To find focus, a laser marker swings an arm out of its column and sets a steel pin on the work. Design the arm. All distances count from its pivot.

It sits on a 6 mm spindle, gripped between a 10 mm flange and a 12.5 mm disc spring, and turns 90 degrees. Lowered, it holds the pin 150 ahead, pointing down, with the pin's shoulder 20 below the pivot. The pin is 4 across with an M2.5 stud 6 long. A stop screw's tip waits 6.5 behind and 16.5 below.

Folded, the arm stands upright in front of the column. The column's front wall lies 7.5 to 10.5 ahead of the pivot and has a slot 5 wide. A bridge 7 behind the pivot, from 9 below it to 7 above, ends the folding.

The pin presses with 0.8 N; a clutch slips at 0.27 N m. Two thousand a year.

The arm works in one plane and must pass a 5 mm slot, so it is a flat piece cut by laser from 4 mm 6061-T6, with 0.5 clear on each side.

It is L-shaped. A neck 8 high leads out through the slot, and the long limb, 7 wide, stands 16.5 from the pivot. Folded, the limb clears the column's front by 2.5.

The outline also makes both stops. The round elbow, 13 across, meets the stop screw when the arm is down, and a heel on the hub meets the bridge when it is up. The hub is 13 across, so the spring's whole rim bears on it.

At the clutch's limit the limb sees 270/(4 x 7²/6) = 8 N/mm². Under the pin's 0.8 N it bends by 0.8 x 150³/(3 x 69,000 x 114) = 0.11 mm, the same each time. The pin screws into an M2.5 hole through the limb's width.

CAD program (OpenSCAD, mm):

```openscad
// Probe arm.

$fn = 96;

ARM_L = 150;
ARM_T = 4;
ARM_W = 7;
ARM_OFFSET = 16.5;
ARM_END = 4;
ELBOW_D = 13;
NECK_W = 8;
HUB_D = 13;
HEEL_H = 4;  // the hub's heel meets the carriage's bridge when the arm is folded
PIN_THREAD = 2.5;
BRIDGE_Y = [7, 14];
SPINDLE_D = 6;
eps = 0.01;

// A cylinder on the z axis.
module round_bar(d, z0, z1) {
    translate([0, 0, z0])
        cylinder(d = d, h = z1 - z0);
}

module arm_profile() {
    difference() {
        union() {
            translate([-ARM_OFFSET, 0]) {
                translate([-ARM_W / 2, 0])
                    square([ARM_W, ARM_L + ARM_END]);
                circle(d = ELBOW_D);
                translate([0, -NECK_W / 2])
                    square([ARM_OFFSET, NECK_W]);
            }
            circle(d = HUB_D);
            translate([0, HUB_D / 2 - HEEL_H])
                square([BRIDGE_Y[0], HEEL_H]);
        }
        circle(d = SPINDLE_D);
    }
}

module arm() {
    difference() {
        rotate([90, 0, 90])
            linear_extrude(height = ARM_T, center = true)
                arm_profile();
        translate([0, -ARM_OFFSET - ARM_W / 2, ARM_L])
            rotate([90, 0, 0])
                round_bar(PIN_THREAD, -ARM_W - eps, eps);
    }
}

arm();
```
